A 5,300 rpm centrifuge rotor hangs four swinging buckets between the 7075 aluminium heads of its yoke. This part, one per head, pivots both neighbouring buckets.

- Seat: 32.00 mm through bore, entered lengthwise with the head at 110 °C. Interference at most 0.02 mm, to avoid stress corrosion.
- Pivot axes: level with the seat's axis, crossing it at 45°, 40.08 mm either side of its middle. They leave the head slanting inward.
- Head faces: square to the pivot axes, crossing the seat's axis at 34.17 mm.
- Bucket pockets: 27.15 mm across, 14 mm deep, root radius 3 mm, starting 0.5 mm off the faces.
- Load: 55 kN outward per pivot, square to its axis. Full beside empty: 50 and 29 kN.
- Lock screw: 8 mm end at the seat's middle, 50° below outward, stopping 10 mm from its axis.
- Cleaning: detergent, ethanol, 121 °C autoclave.
- Quantity: 2,400 a year.

Both journals belong to one bar, so the sideways pulls of equal buckets cancel in the steel. The outward pull, 2 × 55 × 0.707 = 78 kN, bears on the seat's outer half, 32 mm wide and on average 84 mm long, at 29 MPa, before the bar's own pull.

The bar is turned from 17-4PH, each journal with the bar slanted in a fixture, then aged to H900 and ground. The journals stay inside the bar's outline, so the pin slides through its seat.

Each journal is 27 mm across, 0.15 mm under its pocket, and 13.5 mm proud, 1 mm short of the pocket's floor. 

The 8 mm root radius lies mostly inside the head, which saves pocket depth. Three millimetres inside the face it is 29.1 mm across: 55,000 × 9.75 / 2,430 = 221 MPa nominal bending.

Full beside empty leaves (50 − 29) × 0.707 = 15 kN along the bar. Friction at 0.15 holds about 8 kN; the lock screw, in an 8.1 mm hole 7 mm deep, must take the rest, to be tested.

The model, in build123d:

```python
"""Pivot pin. The origin is the seat's middle; z runs along the seat's axis, x points outward and y up."""

from functools import cache
from build123d import *

PIVOT_R = 139
BAYS = (45, 135, 225, 315)
PIN_FIT = 0.02
HEAD_FACE = 86.5
SCOOP_R = 67
SEAT_D, SEAT_AT = 32, 156.5
JOURNAL_D, JOURNAL_L, TIP_R = 27, 13.5, 2
ROOT_R, SHOULDER = 8, -7  # the root's fillet runs out 1 outside the head's face
KEY_TILT = 50
KEY_HOLE_D, KEY_HOLE_L = 8.1, 7  # takes the screw's end
JOURNAL = [(0, JOURNAL_L), (JOURNAL_D / 2, JOURNAL_L, TIP_R), (JOURNAL_D / 2, SHOULDER, ROOT_R), (2 * SEAT_D, SHOULDER)]
JOURNALS = [Rot(turn, 0, 0) * Pos(-SEAT_AT, 0) * Rot(0, -BAYS[0], 0) * Pos(PIVOT_R, 0, -HEAD_FACE) for turn in (0, 180)]
KEY = Rot(0, 0, -KEY_TILT) * Rot(0, 90, 0)


def rounded(corners):
    """A face from its corners, (x, y) or (x, y, radius)."""
    with BuildSketch(mode=Mode.PRIVATE) as face:
        Polygon(*[corner[:2] for corner in corners], align=None)
        for x, y, *radius in corners:
            if radius:
                fillet(face.vertices().sort_by_distance((x, y))[0], *radius)
    return face.face()


def turned(corners):
    """A cutter or core, revolved about z."""
    return Solid.revolve(Plane.XZ * rounded(corners), 360, Axis.Z)


def drilled(d, depth):
    """A blind hole from z = 0 down, with the drill's point."""
    return turned([(0, 0), (0, -depth - 0.3 * d), (d / 2, -depth), (d / 2, 0)])


@cache
def make_pivot_pin():
    """The two buckets' sideways pulls cancel in the bar, and their outward pull bears on the seat's whole length."""
    with BuildPart() as pin:
        Cylinder((SEAT_D + PIN_FIT) / 2, 2 * SCOOP_R)
        with Locations(*JOURNALS):
            add(turned([*JOURNAL, (2 * SEAT_D, 2 * SEAT_D), (0, 2 * SEAT_D)]), mode=Mode.SUBTRACT)
        with Locations(KEY * Pos(0, 0, SEAT_D / 2 + 1)):
            add(drilled(KEY_HOLE_D, KEY_HOLE_L + 1), mode=Mode.SUBTRACT)
    return pin.part


result = make_pivot_pin()
```
